- Seals a hydraulic brake piston, and draws it back about 0.25 mm when pressure falls; there is no return spring.
- Groove in the bore: 40.3 mm across and 4 mm wide, with a 0.6 mm chamfer at the edge toward the pad.
- Piston: 34.93 mm, ground stainless steel, in a 35 mm bore.
- As the lining wears, the piston must be able to slip through and rest further out.
- Glycol brake fluid at 70 bar, 120 bar in proof tests; heat from the brake.
- 4,800 a year.

One ring has to seal, grip and spring back, so it has a nearly square section that can lean bodily toward the pad. An O-ring would tend to roll.

EPDM withstands glycol brake fluid. The ring is compression moulded and parted at an end face, which keeps flash off the two sealing bands.

It fills the groove's 40.3 mm outside and is 34.2 mm inside, a section 3.05 mm deep. Between groove and piston there are 2.69 mm, so it is squeezed by 12%.

It is 3 mm wide in the 4 mm groove. About a sixth of the space stays free, so the rubber has somewhere to go when it is squeezed and warms up. One end has 0.5 mm chamfers. The 0.25 mm return depends on the rubber's grip and is to be tested.

The model, in CadQuery:

```python
"""Pressure seal."""

import cadquery as cq

SEAL_GROOVE = (40.3, 32, 4)
SEAL_BORE, SEAL_W, SEAL_EDGE = 34.2, 3, 0.5  # as moulded

seal = (
    cq.Workplane("XY")
    .circle(SEAL_GROOVE[0] / 2)
    .circle(SEAL_BORE / 2)
    .extrude(SEAL_W)
    .faces(">Z")
    .edges()
    .chamfer(SEAL_EDGE)
)

result = seal
```
